This is one of the landing legs of a 110 kg spraying drone, leaning 31.5 degrees from upright; 400 are needed a year. Its top end stands in a socket 25.2 mm in bore and 36 mm deep, and M4 cross bolts pass it at 20, 268.3, 325.7 and 580.6 mm below that end: the first holds the socket, the next two hold clamps for braces, and the last a clamp on the skid, whose axis lies at 623.6 mm and whose tube needs the leg to stop 24 mm short. Seen from the top, the second bolt is turned 49.5 degrees anticlockwise from the first, and the third and fourth 49.5 degrees clockwise; in a 3 g landing the skid pushes up with 809 N, outdoors in wet chemicals.

Of the 809 N, 423 N acts across the leg. Its lever to the third bolt is 298 mm, so the tube bends with 126 N m there.

A 25 mm tube fits the socket with 0.2 mm for adhesive. With a 2.5 mm wall the plain section sees about 140 MPa and the drilled one about 160, against a yield near 276 for 6061-T6. A 1.5 mm wall would come to about 235 at the hole.

The leg is a straight piece, sawn 599.6 mm long to end clear of the skid. Its four 4.5 mm holes go right through, drilled in a jig that sets their angles, because nothing on a round tube shows a wrong one until assembly.

CAD program (CadQuery, mm):

```python
"""Leg B. z points up along the tube's axis; z = 0 lies 22 mm above its top end."""

import math
import cadquery as cq


def sin(degrees):
    return math.sin(math.radians(degrees))


def cos(degrees):
    return math.cos(math.radians(degrees))


CLEAR = {3: 3.4, 4: 4.5, 5: 5.5, 6: 6.6}

AXIS_Z = 600  # arm tubes above the floor
PLATE_T = 2.5
BAY_H = 58  # between the plates
BAY_Z = AXIS_Z - BAY_H / 2
BELLY_Z = BAY_Z - PLATE_T
LEG_LEAN = 31.5  # the legs lean out along the diagonals
LEG_D = 25
LEG_WALL = 2.5
FOOT_D = 36
SKID_Z, CROSS_Z, SIDE_Z = FOOT_D / 2, 321, 272
LEG_SOCKET_FLOOR = 22
LEG_BOLT = 42
SKID_TEE = (LEG_D, 24, 58)  # the branch's tube, where it ends and where the mouth is


def down_leg(z):
    return (BELLY_Z - z) / cos(LEG_LEAN)


def tee_bolt(tee):
    return (tee[1] + tee[2]) / 2 + 2


LEG_SPAN = (SKID_TEE[1] - down_leg(SKID_Z), -LEG_SOCKET_FLOOR)
BOLT_ANGLE = math.degrees(math.atan(cos(LEG_LEAN)))  # the tees' bolts, from x around the leg

# height along the leg and direction around it
LEG_HOLES = [
    (-LEG_BOLT, 90),
    (-down_leg(CROSS_Z), -BOLT_ANGLE),
    (-down_leg(SIDE_Z), BOLT_ANGLE),
    (tee_bolt(SKID_TEE) - down_leg(SKID_Z), BOLT_ANGLE),
]

result = (
    cq.Workplane("XY", origin=(0, 0, LEG_SPAN[0]))
    .circle(LEG_D / 2)
    .circle(LEG_D / 2 - LEG_WALL)
    .extrude(LEG_SPAN[1] - LEG_SPAN[0])
)

for z, angle in LEG_HOLES:
    plane = cq.Plane(origin=(0, 0, z), xDir=(0, 0, 1), normal=(cos(angle), sin(angle), 0))
    result = result.cut(cq.Workplane(plane).circle(CLEAR[4] / 2).extrude(LEG_D, both=True))
```
